The crank swings a bar over the patient's knuckles and is in plain view, beside the hand. One per machine, 600 a year.

It sits on a shaft with a 7 mm square, 9.8 mm long, a 10 mm round shoulder behind it and an M4 thread in its end for a screw and 12 mm washer. A fixed cover lies 1 mm behind the shoulder's face.

The bar is 6 mm square. Its centre passes 37 mm from the shaft's axis at the crank's mid-plane, and it leans outward by 13 degrees as it leaves on the hand's side. It must come out for service with a hexagon key and sit without rattle: its load acts over 100 mm away.

Worst load: 4.5 N m about the shaft, with 13 N m of twist from the bar. Disinfectant is wiped over it daily.

Disinfectant and a visible place point to stainless steel. Grade 303 mills and broaches well, and chrome gives it a smooth face to wipe.

Thickness is 10 mm, so the end washer clamps it against the shoulder before it meets the 9.8 mm square. The arm is 16 mm wide, which leaves 5 mm beside the bar. The 13 N m of twist is about 35 MPa in the full section between the two holes. A round hub of 22 mm blends into the arm with 8 mm radii.

Both square holes have 0.04 mm of play. Over some 9 mm of grip that would let the bar move about half a millimetre at 108 mm, so an M4 set screw enters from the arm's end and presses the bar against the far wall. The arm runs 8.5 mm past the bar's centre to give that screw its thread.

That screw takes up the play along the arm only, and the fingers load the bar across it. There, 1.5 kN of screw force holds about 1 N m by friction; four stiff fingers at 4 N each already make 1.2 N m, and the worst load 13, so with that screw alone the bar can still shift its half millimetre. A second M4 thread therefore goes through the 5 mm wall on the side that leads as the fingers curl, 37 mm from the shaft's axis and at mid-thickness. Its M4 x 4 set screw ends 1 mm below the face. With the same force that one keeps the bar seated up to about 6 N m; nearer the worst load the bar still gives.

The bar's hole is broached on an angle plate at 13 degrees, which keeps the crank itself flat. All outer edges have 1 mm chamfers, because hands pass close by.

CAD program (CadQuery, mm):

```python
"""Crank."""

import cadquery as cq

CRANK_SQUARE = 7
SQUARE_PLAY = 0.04
CRANK_R = 37
CRANK_HUB = 11
CRANK_W = 16
CRANK_TOP = 8.5
CRANK_T = 10
CRANK_EDGE = 1
BAR = 6
BAR_SLOPE = 13

BAR_HOLE = cq.Location((CRANK_R, 0, CRANK_T / 2), (0, BAR_SLOPE, 0))  # its z runs along the cross bar
BAR_SCREW = cq.Workplane("YZ", origin=(BAR / 2 - 1, 0, 1)).circle(4 / 2).extrude(CRANK_TOP)
SIDE_SCREW = cq.Workplane("XZ").circle(4 / 2).extrude(CRANK_W / 2)  # on the side that leads as the fingers curl; ends inside the bar's hole

bar_cuts = (
    cq.Workplane("XY")
    .box(BAR + SQUARE_PLAY, BAR + SQUARE_PLAY, 2 * CRANK_T)
    .union(BAR_SCREW)
    .union(SIDE_SCREW)
)

crank = (
    cq.Workplane("XY")
    .circle(CRANK_HUB)
    .extrude(CRANK_T)
    .union(cq.Workplane("XY").box(CRANK_R + CRANK_TOP, CRANK_W, CRANK_T, centered=(False, True, False)))
)
crank = crank.edges("|Z").edges("<X").fillet(8)
crank = crank.edges("|Z").edges(">X").fillet(3)
crank = (
    crank.faces("|Z").edges().chamfer(CRANK_EDGE)
    .cut(cq.Workplane("XY").box(CRANK_SQUARE + SQUARE_PLAY, CRANK_SQUARE + SQUARE_PLAY, 4 * CRANK_T))
    .cut(bar_cuts.val().moved(BAR_HOLE))
)

result = crank
```
